The sample line of an autosampler, 2.4 mm outside, slides through this guide at the top of an upright mast and leaves it leaning out over the deck. Taking the centre of the mast's top end as datum, the mast is a tube 6 mm outside and 3.2 mm inside, and the line leaves through a union nut that seats on a 9 mm face centred 49.7 mm up and 17.2 mm forward, its axis leaning 22° forward; the nut is 16 mm long, with an M6 thread 9 mm deep. The line moves every time the arm does and must not catch, it may pull sideways with 2 N at the nut's end, acid vapour is present, and the machine is built 300 times a year.

The line needs a smooth bent channel. Holes drilled from both ends would meet in a corner that could catch it, so the head is printed in polypropylene powder, with a 3.2 mm bore that takes the 22° bend on a 12 mm radius. Over its last 2 mm below the shoulder, that bore tapers to the stub's 2.8 mm: a square step there, 0.2 mm all round, could catch the line too.

Below, a socket 6.2 mm across takes the mast for 18 mm, enough to bond it. The wall there starts at 1 mm and grows over 10 mm of height into an 11.5 mm round body. That body gives the nut's 9 mm face a full shoulder to seat on.

Above the shoulder stands an M6 stub, 8 mm long, so the nut's 9 mm thread closes on the shoulder and not on the stub's end. The thread is cut on a lathe after printing, for a clean flank. Its relief is 4.7 mm across round a 2.8 mm hole, and 2 N at 16 mm loads it with 32 / 8.9 = 3.6 MPa.

PA12, the commoner powder, would not meet the need to stand in acid vapour: mineral acids such as nitric attack polyamides and make them brittle, and the wall at the relief is only 0.95 mm. Polypropylene bears these acids when dilute and carries 3.6 MPa too. Its socket needs a polyolefin primer before the mast is bonded in with cyanoacrylate.

The part in build123d (millimetres):

```python
"""Mast head. The angled guide that aims the sample line up and out over the deck. The origin is the shoulder that the line nut is screwed against, and Z runs out along the nut's axis, 22° off the mast's. The centre of the mast's top end is at (0, -2.6, -52.5)."""

import math
from build123d import *

RIGHT = (1, 0, 0)
STANDING = (Align.CENTER, Align.CENTER, Align.MIN)
HANGING = (Align.CENTER, Align.CENTER, Align.MAX)
MAST_D = 6
MAST_BORE = 3.2
MAST_SOCKET_D = MAST_D + 0.2
MAST_THREAD = 6
MAST_RELIEF = (4.7, 1.5)
MAST_WAY = 2.8
WAY_TAPER = 2  # below the shoulder, from the bore to the stub's way, so that no step catches the line
HEAD_D = 11.5
HEAD_TAPER = 10
HEAD_RISE = 25
HEAD_SLANT = 46
HEAD_LEAN = 22
HEAD_SOCKET = 18
HEAD_WAY = Vector(0, -math.sin(math.radians(HEAD_LEAN)), math.cos(math.radians(HEAD_LEAN)))
LINE_STUB = 8


def half_section(*points):
    """The section of a round piece, as (radius, height) corners."""
    with BuildSketch(Plane.XZ) as sketch:
        Polygon(*points, align=None)
    return sketch.sketch


def holes(points, face, *steps, lead=0):
    """Holes into a face that looks along face; each step is a diameter and its depth."""
    with Locations(*[Plane(point, z_dir=face) for point in points]):
        for d, depth in steps:
            Cylinder(d / 2, depth, align=HANGING, mode=Mode.SUBTRACT)
        if lead:
            Cone(steps[0][0] / 2, steps[0][0] / 2 + lead, lead, align=HANGING, mode=Mode.SUBTRACT)


stub, neck, relief, way = MAST_THREAD / 2, MAST_RELIEF[0] / 2, MAST_RELIEF[1], MAST_WAY / 2
knee, upright = Vector(0, 0, -HEAD_SLANT), Vector(0, -HEAD_WAY.Y, HEAD_WAY.Z)
foot = knee - upright * HEAD_RISE
with BuildPart() as head:  # printed in polypropylene powder, which bears the acid vapour
    with BuildLine() as path:
        FilletPolyline((0, 0, 0), knee, foot + upright * HEAD_TAPER, radius=12)
    with BuildSketch():
        Circle(HEAD_D / 2)
        Circle(MAST_BORE / 2, mode=Mode.SUBTRACT)
    sweep(path=path.line)
    with Locations(Plane(foot, x_dir=RIGHT, z_dir=upright)):
        Cone(4.1, HEAD_D / 2, HEAD_TAPER, align=STANDING)
    holes([foot], -upright, (MAST_SOCKET_D, HEAD_SOCKET))
    revolve(half_section((way, 0), (MAST_BORE / 2, -WAY_TAPER), (neck, -WAY_TAPER), (neck, relief), (stub, relief), (stub, LINE_STUB - 0.6), (stub - 0.6, LINE_STUB), (way, LINE_STUB)))

result = head.part
```
